Please design the cover that closes an indoor robot from below. Datum: floor under the robot's middle, y forward, z up.

It lies against a steel base plate at z 53, which has M5 threads 60 mm either side of the middle and 238 mm out on all four sides. It meets the skirt's foot at z 78: a square of half-width 281, corner radius 114.

Leave way for:
- four wheels at (±175, ±175), each sweeping a 144 mm circle
- a battery cradle, 160 × 410, corners 10, lowered through the middle
- 30 mm jack feet, 232 out on each axis
- an air outlet, 76 square, at (160, 25)
- a filter, 92 square, at (-160, -25), pulled off by hand
- a 40 mm speaker opening at (190, -55)

At each corner, at (±241, ±241, 60), an 8 mm sensor nose, 3 mm long, points outward and 41° down. Stay above z 45. It carries only itself, indoors. 60 a year.

A wide, shallow, unloaded cover at 60 a year suits 3 mm ABS formed over a plug, then routed and painted. It is formed upside down. All walls open toward the skirt, so it comes off the plug.

The floor lies at z 50, so its inside rests on the base plate. From half-width 263 a chamfer rises to 279.5 at z 69. That slope stands square to the sensors' line of sight, so each nose sits in a plain 8.1 mm hole drilled through the corner. A steeper wall leads on to the skirt and stops 0.4 mm short of it. Both knees are rounded by 9 mm.

The wheel openings are 156 mm, 6 mm clear of the sweep all round. The cradle and the filter get 2 mm all round, and the jack feet 1 mm. The outlet is cut to exactly 76 mm. Eight 5.5 mm holes take the screws.

The part in CadQuery (millimetres):

```python
"""Belly pan."""

import math
import cadquery as cq

CLEAR = {3: 3.4, 4: 4.5, 5: 5.5, 6: 6.6}
GLUE = 0.1  # play of a bonded seat, on the diameter
QUARTERS = (0, 90, 180, 270)


def four(x, y):
    return [(x, y), (-x, y), (-x, -y), (x, -y)]


def pair(x, y):
    return [(x, y), (-x, y)]


def moved(spots, angle=0):
    c, s = math.cos(math.radians(angle)), math.sin(math.radians(angle))
    return [(x * c - y * s, x * s + y * c) for x, y in spots]


def all_round(spots):
    return [p for a in QUARTERS for p in moved(spots, angle=a)]


WALL = 3
TRIM = 0.4
BELLY_Z = 50
KNEE_Z = 69
SKIRT_Z = 78
SKIRT_HALF = 281
SKIRT_CORNER = 114
BELLY_HALF, KNEE_HALF, BELLY_R = 263, 279.5, 9
BELLY_SCREWS = all_round(pair(60, 238))
BELLY_WHEEL_HOLE = 156
FLOOR_SENSOR = (8, WALL)
FLOOR_SENSOR_Z = 60
JACK_PADS, JACK_PAD = all_round([(0, 232)]), (30, WALL + 1)
TRACK = 350
MODULES = four(TRACK / 2, TRACK / 2)
CRADLE = (160, 410, 10)
SPEAKER_AT = (190, -55)
SPEAKER_HOLE = 40
VENT_AT = (160, 25)
VENT_YAWS = (0, 180)
OUTLET = (76, 76, 6)  # in the belly pan, which laps over the base plate's cut edge
FILTER = (92, 92, 4)
FILTER_ROOM = 2
VENTS = [p for yaw in VENT_YAWS for p in moved([VENT_AT], angle=yaw)]
CHAMFER_SLOPE = (KNEE_HALF - BELLY_HALF) / (KNEE_Z - BELLY_Z)
FLOOR_SENSOR_R = (SKIRT_HALF - SKIRT_CORNER) * (math.sqrt(2) - 1) + BELLY_HALF + (FLOOR_SENSOR_Z - BELLY_Z) * CHAMFER_SLOPE


def rounded(width, depth, radius, at=(0, 0), z=0):
    sketch = cq.Sketch().rect(width, depth).vertices().fillet(radius)
    return sketch.moved(cq.Location(cq.Vector(at[0], at[1], z)))


def square(half_width, radius, z=0):
    return rounded(2 * half_width, 2 * half_width, radius, z=z)


def grown(size, grow, at=(0, 0)):
    """A rounded rectangle of a width, a depth and a radius, larger by so much all round."""
    return rounded(size[0] + 2 * grow, size[1] + 2 * grow, size[2] + grow, at)


def belly_body(inset=0, past=0):
    slope, rise = CHAMFER_SLOPE, (SKIRT_HALF - KNEE_HALF) / (SKIRT_Z - KNEE_Z)
    low, high = inset * math.hypot(1, slope), inset * math.hypot(1, rise)
    knee = (low - high) / (slope - rise)
    rows = [
        (BELLY_Z + inset, BELLY_HALF + inset * slope - low),
        (KNEE_Z + knee, KNEE_HALF + knee * slope - low),
        (SKIRT_Z + past, SKIRT_HALF + past * rise - high),
    ]
    return (
        cq.Workplane("XY")
        .placeSketch(*[square(h, h - SKIRT_HALF + SKIRT_CORNER, z) for z, h in rows])
        .loft(ruled=True)
        .edges()
        .filter(lambda e: e.BoundingBox().zlen < 0.01 and e.Center().z < SKIRT_Z - 1)
        .fillet(BELLY_R - inset)
    )


pan = belly_body(0, -TRIM).cut(belly_body(WALL, 5))

# Through holes along z: pairs of a diameter and its places.
for d, spots in (
    (BELLY_WHEEL_HOLE, MODULES),
    (CLEAR[5], BELLY_SCREWS),
    (SPEAKER_HOLE, [SPEAKER_AT]),
    (JACK_PAD[0] + 2, JACK_PADS),
):
    holes = cq.Workplane("XY").pushPoints(spots).circle(d / 2).extrude(SKIRT_Z)
    pan = pan.cut(holes)

sensor_bore = (
    cq.Workplane(cq.Plane((0, FLOOR_SENSOR_R, FLOOR_SENSOR_Z), (1, 0, 0), (0, 1, -CHAMFER_SLOPE)))
    .workplane(offset=-WALL - 1)
    .circle((FLOOR_SENSOR[0] + GLUE) / 2)
    .extrude(WALL + 2)
)
for yaw in QUARTERS:
    pan = pan.cut(sensor_bore.rotate((0, 0, 0), (0, 0, 1), yaw - 45))

for opening in (grown(CRADLE, 2), rounded(*OUTLET, VENTS[0]), grown(FILTER, FILTER_ROOM, VENTS[1])):
    pan = pan.cut(cq.Workplane("XY").placeSketch(opening).extrude(SKIRT_Z))

result = pan
```
